The shaft of a robot's panning camera, endless rotation at 70°/s, 150 a year. All heights are from the lower bearing's lower face.

- Lower bearing: bore 20 mm, 0 to 7. Upper bearing: bore 25 mm, 29.5 to 36.5.
- Lip seal for a 28 mm shaft, 37 to 41. The housing's top is at 41.
- On top, the camera's base plate sits at 47, with three M3 screws on a 36 mm circle.
- Below, a belt pulley with a 20 mm bore takes up 0 to -24, held by set screws; 0.6 Nm.
- A slip ring's 11.9 mm spigot enters from below up to -21 and must turn with the shaft. Its cables, 2 and 3 mm, go up to the camera.

The shaft goes into the housing from above. A 100 N shove acts 122 mm above the upper bearing. Rain reaches the seal.

Cables and spigot settle the core: a 12 mm bore right through. Round it the outside steps down from the top, 44, 28, 25, 24 and 20 mm, so the lower seat passes the upper bearing freely. Both seats finish 0.01 mm over their bearings' bores: the shaft is pressed into the upper bearing from above, and the lower bearing is then pressed on from below. Turned from 6061 bar, every step shares one axis.

The shove bends the shaft most at the upper bearing. There 12.2 Nm on a 25 mm section with a 12 mm bore, 1,452 mm³, gives 8 MPa, so steel is not needed for strength. Bare aluminium would wear under the seal's lip, and hard anodising gives it a hard track.

The upper bearing's inner ring stops against the 28 mm seal land. The 44 mm flange clears the housing by 1 mm and is 5 mm thick, enough for the plate's M3 threads. One radial M3 near the foot grips the slip ring's spigot.

CAD program (build123d, mm):

```python
"""Pan spindle. The lower bearing's lower face, from which the brief counts heights, is at z = 242 (PAN_BASE)."""

from math import cos, radians, sin
from build123d import *

Y = Vector(0, 1, 0)
Z = Vector(0, 0, 1)
PITCH = {2.5: 0.45, 3: 0.5, 4: 0.7, 5: 0.8, 6: 1, 8: 1.25, 10: 1.5, 12: 1.75, 16: 2}


def polar(r, angle, z=0):
    return Vector(r * cos(radians(angle)), r * sin(radians(angle)), z)


def lathe(*profile):
    """The solid of a profile of (radius, z)."""
    with BuildPart() as part:
        with BuildSketch(Plane.XZ):
            Polygon(*profile, align=None)
        revolve(axis=Axis.Z)
    return part.part


def hole(at, along, d, depth, **more):
    return dict(at=tuple(Vector(at)), along=tuple(Vector(along)), d=d, depth=depth, **more)


def tapped(at, along, size, deep, through=False):
    return hole(at, along, round(size - PITCH[size], 1), deep if through else deep + 3 * PITCH[size], tap=size, tap_depth=deep)


def drill(holes):
    """Cuts holes from the piece being built. Threads stand at their major diameter."""
    cutters = []
    for h in holes:
        sizes = [(h.get("ream", h["d"]), h["depth"])] + ([(h["tap"], h["tap_depth"])] if "tap" in h else [])
        cutters += [Solid.make_cylinder(d / 2, depth, Plane(h["at"], z_dir=h["along"])) for d, depth in sizes]
    add(cutters, mode=Mode.SUBTRACT)


BEARINGS = {"6203": (17, 24.4, 40, 12), "6805": (25, 28.8, 37, 7), "6804": (20, 23.8, 32, 7), "6801": (12, 14.9, 21, 5)}  # bore, inner ring, outside, width
LID_TOP = 283
PAN_BASE = 242
PAN_LIP_SEAL = (28, 37, 4)
PAN_BEARINGS = {"Upper": ("6805", LID_TOP - PAN_LIP_SEAL[2] - 0.5 - BEARINGS["6805"][3]), "Lower": ("6804", PAN_BASE)}
SPINDLE_SCREWS = [polar(18, 120 * k) for k in range(3)]
SPINDLE_BORE = 12
SPINDLE_FOOT = 210
SPINDLE_TOP = 289
ROTOR_SCREW_Z = SPINDLE_FOOT + 4
BEARING_GRIP = 0.01
(UPPER_JOURNAL, UPPER_SEAT, UPPER_Z), (LOWER_JOURNAL, LOWER_PAN_SEAT, _) = (((BEARINGS[code][0] + BEARING_GRIP) / 2, (BEARINGS[code][2] - 0.02) / 2, z) for code, z in PAN_BEARINGS.values())  # the shaft's journals are k5, the housing's seats N7
PAN_BEARING_W, PULLEY_SEAT = BEARINGS["6805"][3], BEARINGS["6804"][0] / 2 - 0.02
SPINDLE_HOLES = [tapped(p + Z * SPINDLE_TOP, -Z, 3, 5, through=True) for p in SPINDLE_SCREWS] + [tapped((0, -PULLEY_SEAT, ROTOR_SCREW_Z), Y, 3, 5, through=True)]
SPINDLE_OUTSIDE = [(PULLEY_SEAT - 0.5, SPINDLE_FOOT), (PULLEY_SEAT, SPINDLE_FOOT + 0.5), (PULLEY_SEAT, PAN_BASE - 1), (LOWER_JOURNAL, PAN_BASE - 0.5), (LOWER_JOURNAL, PAN_BASE + PAN_BEARING_W + 0.5),
                   (12, PAN_BASE + PAN_BEARING_W + 2.5), (12, UPPER_Z - 1), (UPPER_JOURNAL, UPPER_Z - 0.5), (UPPER_JOURNAL, UPPER_Z + PAN_BEARING_W), (PAN_LIP_SEAL[0] / 2 - 0.3, UPPER_Z + PAN_BEARING_W),
                   (PAN_LIP_SEAL[0] / 2, UPPER_Z + PAN_BEARING_W + 0.8), (PAN_LIP_SEAL[0] / 2, LID_TOP + 1), (22, LID_TOP + 1), (22, SPINDLE_TOP)]

with BuildPart() as spindle:
    add(lathe(*SPINDLE_OUTSIDE, (SPINDLE_BORE / 2, SPINDLE_TOP), (SPINDLE_BORE / 2, SPINDLE_FOOT)))
    drill(SPINDLE_HOLES)

result = spindle.part
```
